In a prosthetic socket, the strut that carries the seat is clamped at its foot between an outer cuff and a plate on the limb's side. You are to design that plate.

The strut is 42 mm wide and 10 thick, and hollow. It is curved across its width, with a radius of 60 mm on the plate's side. From the strut's foot upward, 20.5 mm is available before its padding begins. Three M5 x 18 screws come from outside, through 3 mm of cuff and the strut. They point at the centre of the curve: one in the middle, 14 mm up, and two at ±13.5°, 6 mm up. Nothing can be reached with a spanner on the plate's side, as a cup's tray stands 6.5 mm from the strut's face.

The strut stands on the cuff's floor, so the plate only resists tipping: 20 N m at proof load. 300 a year, in sweat.

The plate must spread three screws over a hollow wall, and also be their nut, because no tool gets behind it. That sets the thickness: 4 mm gives five turns of M5 thread and leaves 2.5 mm to the tray.

It is cut from 7075 sheet and rolled to the strut's 60 mm radius, so it bears over its whole face rather than on two edges, which would dent the hollow section. Milling the same curve from a block would take longer for no gain.

The height is the full 20.5 mm, level with the cuff. The arc is 37°, about 38 mm across, so it stays inside the strut's 42 mm while leaving metal round the two outer holes. All three holes point at the centre of the curve, in line with the screws. Cuff, strut and plate are 17 mm together, so an 18 mm screw fills the thread completely and stands out by 1 mm, still clear of the tray. It is anodised black.

The model, in build123d:

```python
"""Seat cladding."""

from build123d import *

CUFF_WALL = 3
CUFF_H = 20.5
CUFF_SCREW_D = 5
CUFF_SCREWS = [(-13.5, 6), (0, 14), (13.5, 6)]  # angle across the cuff, height above its floor
CLAD_T, CLAD_ARC = 4, 37
STRUT_CURVE = 70
SEAT_STRUT_T = 10


def rod(d, start, way, length):
    return Solid.make_cylinder(d / 2, length, Plane(start, z_dir=way))


def sector(r0, r1, z0, z1, a0, a1):
    with BuildPart() as piece:
        with BuildSketch(Plane.XZ.rotated((0, 0, a0))):
            Polygon((r0, z0), (r1, z0), (r1, z1), (r0, z1), align=None)
        revolve(axis=Axis.Z, revolution_arc=a1 - a0)
    return piece.part


def cuff_screw_places():
    return [Rot(0, 0, angle) * Pos(STRUT_CURVE + CUFF_WALL, 0, z) * Rot(0, 90, 0) for angle, z in CUFF_SCREWS]


def cuff_holes(d):
    return [place * rod(d, (0, 0, 1), (0, 0, -1), CUFF_WALL + SEAT_STRUT_T + CLAD_T + 2) for place in cuff_screw_places()]


strut_t = SEAT_STRUT_T

inside = STRUT_CURVE - strut_t
with BuildPart() as plate:
    add(sector(inside - CLAD_T, inside, 0, CUFF_H, -CLAD_ARC / 2, CLAD_ARC / 2))
    add(cuff_holes(CUFF_SCREW_D), mode=Mode.SUBTRACT)

result = plate.part
```
